- Packs the gap between a hinge arm and the right side of a screen's lid, and closes the lid's open corner below the arm.
- Datum: x from the lid's mid-plane, y back and z up from the hinge axis, lid shut.
- Arm: outer face at x 196.9, 4.8 mm thick. Its underside is at z 0.9 as far back as y -26, then curves down through z 0 at y -22 and z -2 at y -19 to the hub. Lid's side: inner face at x 198.5, ending at y -26.4.
- Three M3 screws cross the gap at y -97, -50.5 and -32, z 6.3.
- Display panel: top at z 0.5, as far back as y -28, and out to x 198.
- Lid's rear wall: outer face at y -24, from x 133 out to x 189.5. The corner from there to the side is open.
- Shaft head: 7 mm radius about the axis. Lid's back: underside at z 11.6.
- The joint passes up to 5.5 N m from arm to lid.
- 3,000 a year.

The gap is 1.52 mm, so steel sheet of that thickness fills it and the screws clamp arm, packing and lid's side solid. Without it they would pull the thin side inwards. Three 3.4 mm holes pass the screws.

Over the display the packing is a band from z 0.9 to 10.5, which stays 0.4 mm above the panel. Behind the panel there is room to go lower, so the sheet drops to z -11 and turns through one bend into a leg. The leg stands 0.4 mm behind the lid's rear wall and covers the open corner. It runs on along that wall to x 150.

A notch 2.9 mm high separates the bend from the flat band above it, so the bend can form without tearing the band. The rear edge stops at y -8, 1 mm clear of the shaft's head.

The piece is laser cut, tumbled, bent and powder coated.

CAD program (CadQuery, mm):

```python
"""Right bracket. Packs the arm to the lid's side; its leg runs along the lid's rear wall. The hinge axis lies at y 373, z 30."""

import cadquery as cq

T, T_CHANNEL, T_HINGE, T_STOP = 1.21, 1.52, 4.76, 12.7
RADIUS = 1.5
GAP = 0.2
HALF = 224
SLIDE_W = 12.7
SPACER = 6.35
WALL_X = HALF - T_CHANNEL - SPACER - SLIDE_W
AXIS_Y = 373
AXIS_Z = 30
HUB_R = 11
T_WASHER = 2.66
POST_X = WALL_X - T - T_STOP
ARM_X = POST_X + T_HINGE + T_WASHER
FACE = 17.3
NOTCH_Y = 349
LCD, LCD_Z = (396, 324, 11), FACE + T + 1
BRACKET_X = ARM_X + T_CHANNEL
VENT_Z = 36.3
ARM_Y = (276, 322.5, 341)
ARM_END, ARM_Z = ARM_Y[0] - 6, LCD_Z + LCD[2] + 0.4


def block(x, y, z):
    """A box between three pairs of bounds."""
    return cq.Workplane("XY", origin=(x[0], y[0], z[0])).box(
        x[1] - x[0], y[1] - y[0], z[1] - z[0], centered=False
    )


sheet, leg, end = (ARM_X, BRACKET_X), NOTCH_Y + 2 * GAP, AXIS_Y - 8
outer = RADIUS + T_CHANNEL

bracket = (
    cq.Workplane("XY", origin=(0, 0, AXIS_Z - HUB_R))
    .moveTo(150, leg)
    .lineTo(BRACKET_X - outer, leg)
    .tangentArcPoint((outer, outer), relative=True)
    .lineTo(BRACKET_X, end)
    .lineTo(ARM_X, end)
    .lineTo(ARM_X, leg + outer)
    .tangentArcPoint((-RADIUS, -RADIUS), relative=True)
    .lineTo(150, leg + T_CHANNEL)
    .close()
    .extrude(HUB_R - 2)
    .union(block(sheet, (leg + 5, end), (AXIS_Z - 2, ARM_Z)))
    .union(block(sheet, (ARM_END, end), (ARM_Z, AXIS_Z + HUB_R - 0.5)))
)

arm_holes = (
    cq.Workplane("YZ", origin=(ARM_X, 0, 0))
    .pushPoints([(y, VENT_Z) for y in ARM_Y])
    .circle(3.4 / 2)
    .extrude(6, both=True)
)

result = bracket.cut(arm_holes)
```
